This part closes the top of a cabinet on a container carrier, and the whole cabinet hangs from it. The heaviest one holds the hydraulic unit and weighs about 500 kg.

Take the top edge of the back wall, at its middle, as datum. The walls below are 3 mm sheet and enclose 1,150 mm along the vehicle by 577 mm outward, with outer corners of R7. Four M16 bolts go up through it into the frame, 60 and 460 mm outward, and 409 mm to one side and 481 mm to the other. Each runs in a steel sleeve of 25 mm. Above and below the part, rubber lies round the sleeves, with washers of 60 mm underneath. The cabinet must be able to move a little on the rubber without touching the sleeves.

Rain drips on it from the deck. 320 a year.

A flat plate is enough, because the mounts stand near the walls. It is laser cut from 5 mm S235, thicker than the 3 mm walls since it alone passes the load from the mounts into them: 4.9 kN in all, about 1.2 kN at each bolt when at rest.

The outline is that of the walls, 1,150 x 577 mm with R7 corners, so one weld runs round the edge and keeps the rain out. Long edges that hands can reach are broken by 0.3 mm.

The four holes are 27 mm. Round a 25 mm sleeve this leaves 1 mm on every side, so the rubber carries the cabinet and steel doesn't rattle on steel. The 60 mm washers still overlap the holes by more than 16 mm all round; if the rubber fails, the cabinet stays up.

The model, in CadQuery:

```python
"""Cabinet roof. x runs outward, with the outer face of the back wall at x = 900; y = 0 is that wall's middle, and z = 0 the top edge of the walls."""

import cadquery as cq

HALF = 1500
CAB_W = 1150
CAB_BACK = 900
DOOR_D = 20
DOOR_GAP = 3
CAB_FRONT = HALF - DOOR_D - DOOR_GAP
CAB_T = 3
CAB_R = 4
CAB_LID_T = 5
CAB_HANG_Y = 445
CAB_BOLT_X = (960, 1360)
CAB_BOLT_Y = 36
CAB_SLEEVE = (25, 4)
SLEEVE_PLAY = 2
EDGE_BREAK = 0.3  # all cut and sawn edges are dressed by hand with a flap disc before blasting; it is drawn where long ones lie open

CAB_BOLTS = [(x, y + CAB_BOLT_Y) for y in (-CAB_HANG_Y, CAB_HANG_Y) for x in CAB_BOLT_X]

lid = (
    cq.Workplane("XY")
    .center((CAB_BACK + CAB_FRONT) / 2, 0)
    .rect(CAB_FRONT - CAB_BACK, CAB_W)
    .extrude(CAB_LID_T)
    .edges("|Z")
    .fillet(CAB_R + CAB_T)
    .faces("|Z")
    .edges()
    .chamfer(EDGE_BREAK)
)

# Holes too small for a finger are left as cut.
holes = (
    cq.Workplane("XY")
    .pushPoints(CAB_BOLTS)
    .circle((CAB_SLEEVE[0] + SLEEVE_PLAY) / 2)
    .extrude(CAB_LID_T)
)

result = lid.cut(holes)
```
